Each gripper has two arms, and each arm swings through 13° on a fixed steel pin of 9.89 mm diameter. We need the bearing for it, two to an arm, one at each end of its bore.

The arm's bore is 12 mm in diameter and 17.5 mm long. Below it the pin has a 14 mm shoulder, with a 0.25 mm fillet where the 9.89 mm diameter rises from it; above it is a 16 mm screw head. These two faces are 19.75 mm apart, and the arm should float by about 0.25 mm between them.

The grip tips the arm, so the more heavily loaded bearing sees up to 265 N radially. Hot water and disinfectant reach it at up to 85 °C, it gets no lubricant, and it must not seize when warm. With 300 grippers a year that makes 1,200 pieces.

Tipping is the main load, so the two bearings should sit as far apart as the bore allows. Each is 8 mm long and leaves 1.5 mm between them in the middle. The pressure is 265/(10 × 8) = 3.3 MPa, modest for dry PPS-GF40, which also bears the hot water.

A flange on each bush, 15 mm in diameter and 1 mm thick, takes the end thrust and stops the bush as it is pressed in. Two flanges and the arm fill 19.5 of the 19.75 mm, which leaves the 0.25 mm float. A sharp edge on the lower bush's bore would land on the fillet at the pin's shoulder, at least 0.09 mm up, and up to 0.25 mm when the load pushes the bush to one side, which takes the whole float. So the bore has a 0.4 mm chamfer at 45° on the flange's face, which clears the fillet and lets the flange sit flat.

The body is 12.04 mm in diameter for a press fit, with a 0.3 mm chamfer to start it. Pressing and warmth both close the bore. I turn it to 10 mm, which gives 0.11 mm of play on the pin beforehand, so that some remains at 85 °C.

At 1,200 a year, turning from rod avoids a mould.

CAD program (build123d, mm):

```python
"""Arm bush."""

from build123d import *

PRESS = 0.04  # interference of the bush in the arm's bore, on the diameter
ARM_BORE = 12
PIVOT_D = 10
ARM_BUSH_L, ARM_FLANGE_D, ARM_FLANGE_T = 8, 15, 1
BORE_EDGE = 0.4  # chamfer on the flange's face, clears the 0.25 fillet at the pin's shoulder
UP = (Align.CENTER, Align.CENTER, Align.MIN)
DOWN = (Align.CENTER, Align.CENTER, Align.MAX)


def flanged_bush(bore, seat, length, flange_d, flange_t):
    """Its flange lies under z = 0, and its body is pressed into a hole of the size seat."""
    with BuildPart() as bush:
        Cylinder((seat + PRESS) / 2, length, align=UP)
        chamfer(bush.edges().sort_by(Axis.Z)[-1], 0.3)
        Cylinder(flange_d / 2, flange_t, align=DOWN)
        Hole(bore / 2)
        chamfer(bush.edges().group_by(Axis.Z)[0].sort_by(SortBy.RADIUS)[0], BORE_EDGE)
    return bush.part


ARM_BUSH = (PIVOT_D, ARM_BORE, ARM_BUSH_L, ARM_FLANGE_D, ARM_FLANGE_T)

result = flanged_bush(*ARM_BUSH)
```
